The frame of a clamp that hangs a stage lamp under a truss tube. A hinged lever locks it on.

Datum: the lamp bolt's axis at the lamp's mounting face; up is toward the tube.

- Seat tubes by gravity, centred on the axis: 38 mm tube 74 mm up, 51 mm tube 63 mm up.
- Carry 2.45 kN on an M10 x 30 bolt; no set at twice that, no break at five times.
- Keep its hexagon (17 mm) from turning, and an M12's (19 mm). At least 18 mm of the M10 bolt stands out.
- Grip two 10 mm slotted spring pins: one 38.5 mm out, 75 up (lever 23.4 mm wide, 4 kN); one 43.5 out, 29 up (eye 12 mm thick, 2.1 kN). Lever and eye swing in the mid-plane and reach out behind. The open lever stops against the frame 24 out, 28.5 up.
- Anchor a 1.4 mm spring wire parallel to the pins, 53 out, 67.5 up.
- At most 50 mm of tube length.
- 30,000 a year.

Everything but the window and the holes can share one outline, so at this volume the body is a slice of 6061-T6 extrusion, faced to 45 mm. The section brings the V seat, the bolt channel and the 2.5 mm groove for the spring wire.

The V's flanks stand 38° from the vertical, which puts both tube centres where they are asked. A 24 mm window gives the lever 0.3 mm each side and leaves two cheeks, 10.5 mm wide and 24 mm deep, 41.5 mm from the load. They see 2450 × 41.5 / 2016 = 50 MPa in bending plus 5 in pull. The locked lever's pull on the eye's pin, 39 mm below the spring's groove, bends them the same way and adds up to 2100 × 39 / 2016 = 41 MPa. That makes 96 MPa, and they yield fully at a lamp load of about 15 kN, against the 12.25 kN asked.

The window is slanted 30° to leave blunt edges, and has 8.5 mm corners for an end mill. The pin holes are drilled at the nominal 10 mm, because the pins grip by their own spring.

The channel is 17.2 mm wide at its floor and 19.2 mm further out. The floor is 10 mm thick, so 20 mm of bolt stands out. An M12 head needs a spacer to reach the floor.

CAD program (CadQuery, mm):

```python
"""Body, upside down: x from the lamp bolt's axis, z from the hook's crown toward the lamp.

The lamp's mounting face is at z = 110, so a height in the brief is 110 - z. The jaw is the brief's lever.
"""

from math import cos, radians, sin
import cadquery as cq

HEIGHT, SPINE_IN, SPINE_OUT = 110, 29.5, 53.5
WIDTH = 45  # leaves two cheeks of 10.5 mm, which bear over five times the working load
EDGE_R = 1.5
SEAT_R, SEAT_Z, SEAT_ANGLE = 17, 33, 38  # V for truss tube of 38 to 51 mm; half its angle
CHANNEL_Z, CHANNEL_STEP, LIP_Z = 100, 3.5, 93.5
HEX_SMALL = 17.2  # keys the M10 hexagon, 17 across flats, which bears on the channel's floor
HEX_LARGE = 19.2  # keys an M12 hexagon of 19; the ledges are no seat, so such a bolt brings a 13 x 17 x 3.5 spacer down to the floor
FOOT_HOLE = 12.7  # for an M10 or M12 fixture bolt
NOTCH_AT, NOTCH_D = (53.3, 42), 2.5  # groove across the spine, in which the spring hooks
JAW_PIN, SWING_PIN = (38.5, 35), (43.5, 81)
PIN_D = 10
PIN_CHAMFER = 0.6
WINDOW_W, WINDOW_R, WINDOW_FLOOR_R = 24, 8.5, 1.5
WINDOW_TILT, WINDOW_END = 30, 25  # slanted, so that it leaves blunt edges; its end from the jaw's pin
WINDOW_FLOOR = 36  # from the jaw's pin; its edge stops the open jaw


def flank(x, radius):
    """A corner at x on the flank of the V."""
    return (x, SEAT_Z + (abs(x) * cos(radians(SEAT_ANGLE)) - SEAT_R) / sin(radians(SEAT_ANGLE)), radius)


WALL_X = HEX_LARGE / 2
BODY_OUTLINE = [
    (-22.5, HEIGHT, 1.8), (17, HEIGHT, 12), (34.5, 99, 20),  # foot
    (SPINE_OUT, 92.5, 8), (SPINE_OUT, 25.5, 13), (-12, -18.7, 32.5),  # back and hook
    flank(-33, 2), flank(0, SEAT_R), flank(SPINE_IN, 16), (SPINE_IN, 79.5, 13),  # throat
    (WALL_X, 87.5, 4), (WALL_X, CHANNEL_Z, 0.6), (-WALL_X, CHANNEL_Z, 0.6), (-WALL_X, LIP_Z, 1.6), (-12.3, LIP_Z, 1.6),  # channel
]
WINDOW = cq.Plane(
    origin=(JAW_PIN[0], 0, JAW_PIN[1]),
    xDir=(0, 1, 0),
    normal=(cos(radians(WINDOW_TILT)), 0, -sin(radians(WINDOW_TILT))),
)


def rounded(corners):
    """A wire in the XZ plane through the corners, each with its radius."""
    points = [cq.Vector(x, 0, z) for x, z, _ in corners]
    face = cq.Face.makeFromWires(cq.Wire.makePolygon(points, close=True))
    for point, (_, _, radius) in zip(points, corners):
        vertex = min(face.Vertices(), key=lambda v: (v.Center() - point).Length)
        face = face.fillet2D(radius, [vertex])
    return face.outerWire()


body = (
    cq.Workplane("XZ")
    .add(rounded(BODY_OUTLINE))
    .toPending()
    .extrude(WIDTH / 2, both=True)
    .faces("|Y")
    .edges()
    .fillet(EDGE_R)
)

# the channel's ledges, rooted in its walls and floor
ledges = (
    cq.Workplane("XZ")
    .pushPoints([(-WALL_X, CHANNEL_Z), (WALL_X, CHANNEL_Z)])
    .rect(HEX_LARGE - HEX_SMALL, 2 * CHANNEL_STEP)
    .extrude(WIDTH / 2 - EDGE_R, both=True)
)
body = body.union(ledges)

# the spine's groove
notch = cq.Workplane("XZ").moveTo(*NOTCH_AT).circle(NOTCH_D / 2).extrude(WIDTH, both=True)
body = body.cut(notch)

pins = cq.Workplane("XZ").pushPoints([JAW_PIN, SWING_PIN]).circle(PIN_D / 2).extrude(WIDTH, both=True)
body = body.cut(pins).edges().filter(lambda edge: edge.IsClosed()).chamfer(PIN_CHAMFER)

window = (
    cq.Workplane("XY")
    .box(WINDOW_W, HEIGHT, 2 * WINDOW_FLOOR, centered=(True, False, False))
    .edges("|Z")
    .fillet(WINDOW_R)
    .faces("<Z")
    .edges()
    .fillet(WINDOW_FLOOR_R)
    .translate((0, -WINDOW_END, -WINDOW_FLOOR))
)
body = body.cut(cq.Workplane(obj=window.val().moved(cq.Location(WINDOW))))

foot_hole = (
    cq.Workplane("XY", origin=(0, 0, HEIGHT))
    .circle(FOOT_HOLE / 2)
    .extrude(-(HEIGHT - CHANNEL_Z + 1))
)
result = body.cut(foot_hole)
```
